A wafer robot's turret stands on a hollow mast that rises 500 mm and turns, and we need the long middle piece, 300 a year. Measured from the shoulder of the mast's foot, the head's shoulder lies at 485 mm; foot and head are of 304 stainless steel, 120 mm in outside diameter, and each enters the piece with a spigot of 116.5 mm diameter and 4 mm length, in a joint that is never opened. A gap seal of 120.6 mm bore passes over the whole outside in clean, dry air, two drives inside need a clear 104 mm, and under 41 N m of tilt and 65 N m of torque this piece may add no more than 0.1 mm of droop at 681 mm from the axis.

The droop limit and the seal settle this piece, since its stress is tiny. I take ground 304 tube, 120 mm outside with a 2 mm wall. It welds to the foot and head, needs no coating in clean air, and its ground surface suits the 0.3 mm seal gap.

Under 41 N m the tube tilts by 41,000 × 485 / (193,000 × 1.29 million) = 0.00008 rad. That is 0.05 mm at 681 mm. The 116 mm bore clears the drives.

Both ends are faced square and bored to 116.6 mm, which leaves 0.1 mm of play on the spigots. The bores are 5 mm deep for 4 mm spigots, so the shoulders meet first and set the length. The wall there is 1.7 mm, and bending gives about 2 MPa.

CAD program (FreeCAD, mm):

```python
"""Mast tube."""

import FreeCAD as App
import Part
from FreeCAD import Vector

PLATE_Z, PLATE_T = 52, 18
PLATE_TOP = PLATE_Z + PLATE_T
HOUSING_Z = PLATE_TOP - 2
HOUSING_H = 44
REDUCER_Z = HOUSING_Z + HOUSING_H
FOOT_Z = REDUCER_Z + 34
MAST_D = 120
MAST_WALL = 2
FOOT_T = 10
HEAD_T = 12
MAST_SOCKET = 116.6
SPIGOT_H = 4
TURRET_Z = 653


def half_section(corners):
    """The half section of a round piece in the XZ plane, from corners (diameter, z)."""
    points = [Vector(d / 2, 0, z) for d, z in corners]
    return Part.Face(Part.makePolygon(points + points[:1]))


MAST_BORE = MAST_D - 2 * MAST_WALL
MAST_L, SOCKET_H = TURRET_Z - HEAD_T - FOOT_Z - FOOT_T, SPIGOT_H + 1
TUBE_SECTION = [(MAST_SOCKET, 0), (MAST_D, 0), (MAST_D, MAST_L), (MAST_SOCKET, MAST_L), (MAST_SOCKET, MAST_L - SOCKET_H), (MAST_BORE, MAST_L - SOCKET_H), (MAST_BORE, SOCKET_H), (MAST_SOCKET, SOCKET_H)]

result = half_section(TUBE_SECTION).revolve(Vector(0, 0, 0), Vector(0, 0, 1), 360)
Part.show(result)
```
